- Job: lock a drone's folding rotor arm in line with its boom, and free it again, by bare hand.
- Datum: the faces where boom and arm meet; plus is toward the arm.
- Boom end: 25.9 diameter from 0 to −8.5, then a male thread M28 × 1.5 to −20.
- Arm end: flange 25.9 diameter from 0 to 4, then a neck of 20.4 to 11, then a 20 tube.
- An O-ring in the neck at 7 stands out to 21, to brake the part against vibration.
- To fold, the part must slide 19.5 along the arm; a screw head stops it there.
- Load: a rotor's 36 N at 219 from the faces, 7.9 N m, without the faces coming apart.
- Outdoors, with grit and rain.
- 400 a year.

The sleeve must pull a flange against a face and also keep both ends in line. It is turned from 6061 and anodised against wear, with every working bore on one axis.

It is 32 mm in diameter and 28 mm long, from −18 to +10. The open end has 9.5 mm of M28 × 1.5 thread, about six turns. A 3 mm relief follows, so the thread can run out. Then a 26 mm bore covers both 25.9 mm ends and keeps them aligned to 0.1 mm.

A lip 6 mm thick, bored 20.5 mm, closes the other end and draws the flange down. It slides freely on the neck and the tube but squeezes the O-ring by 0.25 mm a side, which gives the drag. A small cone leads the ring in.

The thinnest loaded wall is 1.8 mm, at the relief. There 7.9 N m gives only 6.5 MPa (on 1,220 mm³). A wet hand can't tighten a plain outside enough. A grip of 200 N at a friction of 0.3 gives 1.9 N m on 32 mm, and so about 440 N of pull, with a friction of 0.15 in the thread and under the lip. The faces gape below 610 N (7.9 N m over 12.95 mm), and their edge begins to open well above that. So the sleeve has a straight knurl of 1 mm pitch from −4 to +9, with its ridges across the hand's turn. It is 0.4 mm deep and leaves at least 2.6 mm of wall. It is rolled before the bores are cut, so that they stay true. Skin slips over its 45° flanks only at 1.9 times the force that presses it on them ((1 + 0.3) / (1 − 0.3)). If they take a tenth of the grip, the same hand gives 2.9 N m, and so about 670 N. That is just enough against gaping, but the faces' edge still opens under the rotor's 36 N. That tenth is a guess, and whether hand tightening then keeps the faces from gaping needs a test.

The part in CadQuery (millimetres):

```python
"""Lock sleeve."""

import cadquery as cq

COLLAR_D, COLLAR_L, COLLAR_LAP, COLLAR_EDGE = 32, 28, 18, 1
KNUCKLE_D = 25.9
PILOT_L = 8.5
FLANGE_L = 4
NECK_D = 20.4
THREAD_D = 28
RELIEF_D = 28.4
RELIEF_L = 3
KNURL_FROM, KNURL_COUNT, KNURL_DEPTH = -4, 100, 0.4  # ridges 1 mm apart
CHAMFER = 0.5
COLLAR_BORE, LIP_BORE = KNUCKLE_D + 0.1, NECK_D + 0.1

sleeve = (
    cq.Workplane("XY", origin=(0, 0, -COLLAR_LAP))
    .circle(COLLAR_D / 2)
    .extrude(COLLAR_L)
    .edges("%CIRCLE")
    .chamfer(COLLAR_EDGE)
)

bore = (
    cq.Workplane("XZ")
    .moveTo(0, -COLLAR_LAP)
    .lineTo(THREAD_D / 2, -COLLAR_LAP)
    .lineTo(THREAD_D / 2, -PILOT_L)  # M28 x 1.5
    .lineTo(RELIEF_D / 2, -PILOT_L)
    .lineTo(RELIEF_D / 2, -PILOT_L + RELIEF_L)
    .lineTo(COLLAR_BORE / 2, -PILOT_L + RELIEF_L)
    .lineTo(COLLAR_BORE / 2, FLANGE_L)
    .lineTo(LIP_BORE / 2 + CHAMFER, FLANGE_L)
    .lineTo(LIP_BORE / 2, FLANGE_L + 2 * CHAMFER)  # leads the O-ring in
    .lineTo(LIP_BORE / 2, COLLAR_L - COLLAR_LAP)
    .lineTo(0, COLLAR_L - COLLAR_LAP)
    .close()
    .revolve(360, (0, 0), (0, 1))
)

groove = (
    cq.Workplane("XY")
    .polyline([(-KNURL_DEPTH, 0), (0.05, -KNURL_DEPTH - 0.05), (0.05, KNURL_DEPTH + 0.05)])
    .close()
    .extrude(COLLAR_L - COLLAR_LAP - KNURL_FROM)
    .val()
)
knurl = (  # straight knurl, which runs out in the chamfer
    cq.Workplane("XY", origin=(0, 0, KNURL_FROM))
    .polarArray(COLLAR_D / 2, 180 / KNURL_COUNT, 360, KNURL_COUNT)
    .eachpoint(lambda loc: groove.moved(loc), useLocalCoordinates=True)
)

result = sleeve.cut(bore).cut(knurl)
```
